- One of two crossed fingers that spread inside a hollow part to hold it. 1,000 a year, 2 million cycles each.
- Datum: its pivot, a 2.5 mm dowel; x toward the tool's centre line at 7.25, z up. It swings 14°, tip toward +x.
- Runs in a 6.15 mm slot with a roof (the web) at z 3.3, from x −0.85 inward. The cheeks on both sides of the slot end at z −10; anything thicker must stay below them.
- A piston's flat face at x −0.95 pushes outward with up to 79 N, at z 11.5 when closed. The tail must stay inside x −3.75 when closed.
- A spring guide with a 1.2 mm radius ball, centred at x −2.0, z −5.9, pushes outward with 21 to 31 N. Its spring, 5.6 mm across, starts at x −0.7 and runs inward.
- The second finger has this outline turned half round the centre line. A 2.5 × 5 mm dowel at x 7.25, z −0.76, fixed in this finger, links them.
- A rubber pad, 8 × 19 mm with two 3.4 mm pegs at z −28 and −39, backs onto x 10.35 and ends at z −43. It takes 19 N at z −41.

The tail and the leg below the pivot decide the material. The tail's neck must fit between the slot's roof and the body's side, so it is 1.8 × 6 mm. With 79 N acting 6.5 mm above the root radius it sees 160 MPa, millions of times. The leg is 2.4 × 6 mm, less the cone for the spring guide. With 19 N acting 35 mm below the cone it sees 170 MPa, and the cone's edge may double that locally. I mill the finger from tempered 42CrMo4, which at about 1000 MPa tensile strength bears 340 MPa pulses for millions of cycles.

The tail's face is crowned at R4, so it rolls and slides on the piston without digging in an edge.

The root is 6 mm thick for the slot and the tip 8 mm for the pad. Where the fingers cross, each is cut back 0.15 mm past the middle plane, which leaves 3.85 mm here. The slanted wall of that relief meets the other finger at 14° and serves as the opening stop.

The link hole is reamed 0.02 mm under the dowel and ends at a shoulder. The spring guide's ball sits in a 90° cone, which centres it and lets it rock.

The model, in FreeCAD:

```python
"""Front finger. Carries the link pin, which is pressed down to a shoulder."""

import FreeCAD as App
import Part
from FreeCAD import Vector
from math import asin, cos, degrees, hypot, radians, sqrt, tan

pivot_x = 7.25                      # each pivot from the centre line
finger_l = 43                       # pivot line to the tips
swing = 14                          # degrees a finger
pivot_d = 2.5
link_d = 2.5
press, play = 0.02, 0.03            # a dowel's hole is reamed so much under or over
pin_lead, knockout_d = 0.25, 1.9    # a pressed dowel's hole has a lead-in, and ends at a shoulder round a hole for a drift
edge = 0.3                          # lead-in of the pivot bore and the peg holes
root_t, tip_t = 6, 8
lap_gap = 0.3                       # between the fingers where they cross and lap
tip_w, tip_gap, tip_l, tip_r = 3, 0.2, 19, 2
knee_r, knee_z = 14, -23.7          # upper curve, tangent to the tip
belly_r, belly_x, belly_z = 17, -4.6, -7.2              # lower curve and its outermost point
flank_angle = 7
step_z, step_angle = -11.1, 12      # the root rises to the tip's thickness below this line
relief_angle = 17.5                                     # wall of the crossing's relief, which is the opening stop
relief_corner_x, relief_corner_angle = 3, 55
inside_r = 2.2
tail_x, tail_w, tail_top, tail_r, neck_w = -3.65, 2.7, 13, 1, 1.8             # tail
nose_r, nose_z = 4, 11.5                                # its crowned face, which the piston pushes
shoulder_z = 2.8                                        # pushed in, the neck's root seats under the web within 0.15 of pivot height
arm_r, arm_angle = 2.1, 6                               # link arm; its pin crosses the pivot line near half swing
eye_r = 2.6                                             # pivot to the arm's underside, which passes just over the spring's end
lap_clear, link_floor = 0.6, 0.6                        # room at its end, and its shoulder under the pin
shin_x = 2                                              # from here the upper curve runs straight on under the cheek
throat_x, throat_z, armpit_x = -2.5, -8.7, -1.8         # inner face of the leg
cup_x, cup_z, cup_d = -3.7, -5.9, 4                     # 90 degree cone in which the spring guide rocks
peg_hole_d, peg_pitch = 3.5, 11                         # holes that key the pad


def turned(v, angle):
    """Turn a vector in the XZ plane, from x towards z."""
    return App.Rotation(Vector(0, -1, 0), angle).multVec(v)


tip_in = pivot_x + tip_gap / 2
tip_out = tip_in + tip_w
tip_top = tip_l - finger_l
pad_z = tip_top - tip_l / 2
peg_zs = [pad_z - peg_pitch / 2, pad_z + peg_pitch / 2]
link_z = -pivot_x * tan(radians(arm_angle))
lap_x = pivot_x - arm_r - lap_clear
link_y = link_floor - root_t / 2    # the pressed end of the link pin
knee = Vector(tip_out - knee_r, 0, knee_z)
other_knee = turned(Vector(2 * pivot_x, 0, 0) + turned(Vector(-knee.x, 0, knee.z), -swing), -swing)
relief_z = other_knee.z - other_knee.x * tan(radians(relief_angle)) + knee_r / cos(radians(relief_angle))   # each wall meets the other finger's curve at full swing
nose_x = tail_x + tail_w - nose_r


def arc(start, end, center):
    """The shorter arc round a center."""
    middle = (start + end) * 0.5 - center
    middle.normalize()
    return Part.Arc(start, center + middle * start.distanceToPoint(center), end).toShape()


def slab(points, y, depth):
    """Polygon in the XZ plane, extruded along y."""
    face = Part.Face(Part.makePolygon(points + points[:1]))
    face.translate(Vector(0, y, 0))
    return face.extrude(Vector(0, depth, 0))


def fillet_corners(solid, corners, radius):
    """Round the edges that run along y through the corners."""
    edges = [e for e in solid.Edges
             if any(hypot(e.CenterOfMass.x - c.x, e.CenterOfMass.z - c.z) < 0.01 for c in corners)]
    return solid.makeFillet(radius, edges)


def finger_outline():
    """Tip, crossing, link arm and tail, about the pivot."""
    belly = Vector(belly_x + belly_r, 0, belly_z)
    shin = Vector(shin_x, 0, knee.z + sqrt(knee_r**2 - (shin_x - knee.x)**2))
    throat = Vector(throat_x, 0, throat_z)
    crotch = Vector(tip_in, 0, belly.z - sqrt(belly_r**2 - (belly.x - tip_in)**2))
    flank = belly + turned(Vector(-belly_r, 0, 0), -flank_angle)
    back = Vector(tail_x, 0, flank.z + (tail_x - flank.x) / tan(radians(flank_angle)))
    neck_x = tail_x + neck_w
    link = Vector(pivot_x, 0, link_z)
    under_angle = arm_angle - degrees(asin((eye_r - arm_r) / link.Length))     # the underside is tangent to the pivot's eye and to the arm's end
    across = turned(Vector(0, 0, arm_r), -under_angle)
    armpit = Vector(armpit_x, 0, -eye_r / cos(radians(under_angle)) - armpit_x * tan(radians(under_angle)))
    wrist = link + turned(Vector(0, 0, arm_r), -swing)      # from here the arm's back lies level, clear of the web, at full swing
    elbow = Vector(wrist.x - (shoulder_z - wrist.z) / tan(radians(swing)), 0, shoulder_z)
    shoulder = Vector(neck_x, 0, shoulder_z)
    chin = Vector(neck_x, 0, nose_z - sqrt(nose_r**2 - (neck_x - nose_x)**2))
    brow = Vector(nose_x + sqrt(nose_r**2 - (tail_top - nose_z)**2), 0, tail_top)
    nape = Vector(tail_x, 0, tail_top)
    knee_start = Vector(tip_out, 0, knee_z)
    outline = Part.Wire([
        Part.makePolygon([crotch, Vector(tip_in, 0, -finger_l), Vector(tip_out, 0, -finger_l), knee_start]),
        arc(knee_start, shin, knee),
        Part.makePolygon([shin, throat, armpit, link - across]),
        Part.Arc(link - across, link + turned(across, -90), wrist).toShape(),
        Part.makePolygon([wrist, elbow, shoulder, chin]),
        arc(chin, brow, Vector(nose_x, 0, nose_z)),
        Part.makePolygon([brow, nape, back, flank]),
        arc(flank, crotch, belly),
    ])
    face = Part.Face(outline)
    face.translate(Vector(0, -tip_t / 2, 0))
    solid = face.extrude(Vector(0, tip_t, 0))
    solid = fillet_corners(solid, (crotch, throat, armpit, shoulder, chin), inside_r)
    return fillet_corners(solid, (brow, nape), tail_r)


def step_line(x):
    return Vector(x, 0, step_z - x * tan(radians(step_angle)))


def relief_line(x):
    return Vector(x, 0, relief_z + x * tan(radians(relief_angle)))


def finger_blank():
    """What both fingers share. The raised side faces -y, the relieved side +y."""
    left, right, top = belly_x - 1, tip_out + 1, tail_top + 1
    corner = relief_line(relief_corner_x)
    corner_end = corner + turned(Vector(arm_r, 0, 0), relief_corner_angle)
    finger = finger_outline()

    # The root is thinned from both sides to run in the body's slot
    finger = finger.cut(slab([step_line(left), step_line(right), Vector(right, 0, top), Vector(left, 0, top)], -root_t / 2, -tip_t))
    finger = finger.cut(Part.makeBox(right - left, tip_t, top - knee_z, Vector(left, root_t / 2, knee_z)))

    # Relief for the crossing, and the lap of the link arm
    inner_corner = Vector(tip_in, 0, tip_top)
    relief = slab([relief_line(left), Vector(left, 0, pad_z), Vector(tip_in, 0, pad_z), inner_corner,
                   Vector(right, 0, tip_top), Vector(right, 0, corner_end.z), corner_end, corner], -lap_gap / 2, tip_t)
    finger = finger.cut(fillet_corners(relief, [inner_corner], tip_r))
    finger = finger.cut(Part.makeBox(right - lap_x, tip_t, 3 * arm_r, Vector(lap_x, -lap_gap / 2, link_z - 1.5 * arm_r)))

    # Pivot bore
    finger = finger.cut(Part.makeCylinder((pivot_d + play) / 2, root_t, Vector(0, -root_t / 2, 0), Vector(0, 1, 0)))
    sink_r = pivot_d / 2 + edge
    for side in (1, -1):
        finger = finger.cut(Part.makeCone(sink_r, 0, sink_r, Vector(0, side * root_t / 2, 0), Vector(0, -side, 0)))

    # Cup for the spring guide
    finger = finger.cut(Part.makeCone(0, cup_d / 2, cup_d / 2, Vector(cup_x, 0, cup_z), Vector(1, 0, 0)))

    # Holes for the pad's pegs
    sink_r = peg_hole_d / 2 + edge
    for z in peg_zs:
        mouth = Vector(tip_out, 0, z)
        finger = finger.cut(Part.makeCylinder(peg_hole_d / 2, tip_w + 1, mouth, Vector(-1, 0, 0)))
        finger = finger.cut(Part.makeCone(sink_r, 0, sink_r, mouth, Vector(-1, 0, 0)))
    return finger


finger = finger_blank()
link_mouth = Vector(pivot_x, -lap_gap / 2, link_z)
down = Vector(0, -1, 0)
lead_r = link_d / 2 + pin_lead
finger = finger.cut(Part.makeCylinder((link_d - press) / 2, -lap_gap / 2 - link_y, link_mouth, down))
finger = finger.cut(Part.makeCylinder(knockout_d / 2, root_t, link_mouth, down))
finger = finger.cut(Part.makeCone(lead_r, 0, lead_r, link_mouth, down))

result = finger.removeSplitter()
Part.show(result)
```
